Join a stepper motor to a ball screw, without play and rigidly enough to hold the two shafts in line: the motor is loose in its mount until this piece has centred it. Torque 0.9 N m, reversing, up to 1,500 rpm.

Along the common axis, from the rear face of the screw's bearing housing:
- a hexagon nut on the screw, 16.2 mm across corners, ends at 6.25 mm, and its M8 thread at 6.5
- the screw's stub, 6.35 mm, runs from 6.5 to 16.5, with a flat 0.5 mm deep over its last 8 mm
- the motor's shaft, 8 mm, starts at 18.5, with a flat 0.5 mm deep over its first 15 mm
- the motor plate's face is at 29.5, with a 38.4 mm hole.

The housing's foot lies 11.5 mm below the axis. The fitter can reach in only from above, and slides the piece along the stub before locking it. 1,500 a year.

A one-piece sleeve has no play and aligns the shafts, provided its bores are in line. So it is turned from 6061-T6 bar, cross-drilled and tapped, and then both bores are finished in one chucking, which also leaves no burr in them. It is anodised blue.

It is 20 mm in diameter, 1.5 mm clear of the foot, and 25 mm long, from 5.5 to 30.5 mm. A recess 17 mm wide and 2 mm deep lets it reach over the end of the nut. That gives the stub 9 mm of bore and the motor's shaft 12 mm. The motor's bore goes 1.5 mm deeper than its shaft reaches.

Each shaft gets two M3 set screws a quarter turn apart, one of them on the flat. At the stub's surface the torque is a force of 0.9 / 0.0032 = 280 N. The wall takes 5 mm screws without any standing out, and all four can face upward.

The part in FreeCAD (millimetres):

```python
"""Coupling. The origin is on the axis, in the end toward the screw, 5.5 mm from the housing's rear face; z runs toward the motor."""

import FreeCAD as App
import Part
from FreeCAD import Vector

EDGE = 0.3  # mouth of the stub's bore
LEAD_IN = 0.5  # mouth of the motor's bore, and the sleeve's ends
STUB_D = 6.35
COUPLING_D = 20
COUPLING_L = 25
COUPLING_SCREW_M = 3
COUPLING_SCREW_PITCH = 14
COUPLING_SCREW_AT = [(COUPLING_L + side * COUPLING_SCREW_PITCH) / 2 for side in (-1, 1)]
COUPLING_SCREW_TURNS = (0, -90)
COUPLING_BORE_DEEP = 13.5  # on the motor's side, 1.5 deeper than its shaft reaches
COUPLING_RECESS_D, COUPLING_RECESS_DEEP = 17, 2  # clears the locknut's end
MOTOR_SHAFT_D = 8


def bore(part, point, inward, d, depth, lead_in=LEAD_IN):
    """The part with a flat-bottomed hole with a chamfered mouth, from the point inward."""
    part = part.cut(Part.makeCylinder(d / 2, depth, point, inward))
    if lead_in:
        part = part.cut(Part.makeCone(d / 2 + lead_in, d / 2, lead_in, point, inward))
    return part


def end_edges(part):
    """The outlines of the lowest and the highest face."""
    return [e for e in part.Edges if isinstance(e.Curve, Part.Circle)]


up, down = Vector(0, 0, 1), Vector(0, 0, -1)

coupling = Part.makeCylinder(COUPLING_D / 2, COUPLING_L)
coupling = coupling.makeChamfer(LEAD_IN, end_edges(coupling))
coupling = bore(coupling, Vector(0, 0, 0), up, COUPLING_RECESS_D, COUPLING_RECESS_DEEP, 0)
# H7 for the screw's stub
coupling = bore(coupling, Vector(0, 0, COUPLING_RECESS_DEEP), up, STUB_D, COUPLING_L, EDGE)
# H7 for the NEMA 23 shaft
coupling = bore(coupling, Vector(0, 0, COUPLING_L), down, MOTOR_SHAFT_D, COUPLING_BORE_DEEP)
for turn in COUPLING_SCREW_TURNS:
    outward = App.Rotation(up, turn).multVec(Vector(1, 0, 0))
    for z in COUPLING_SCREW_AT:
        point = outward * (COUPLING_D / 2) + Vector(0, 0, z)
        coupling = bore(coupling, point, outward * -1, COUPLING_SCREW_M, COUPLING_D / 2, 0)

result = coupling.removeSplitter()
Part.show(result)
```
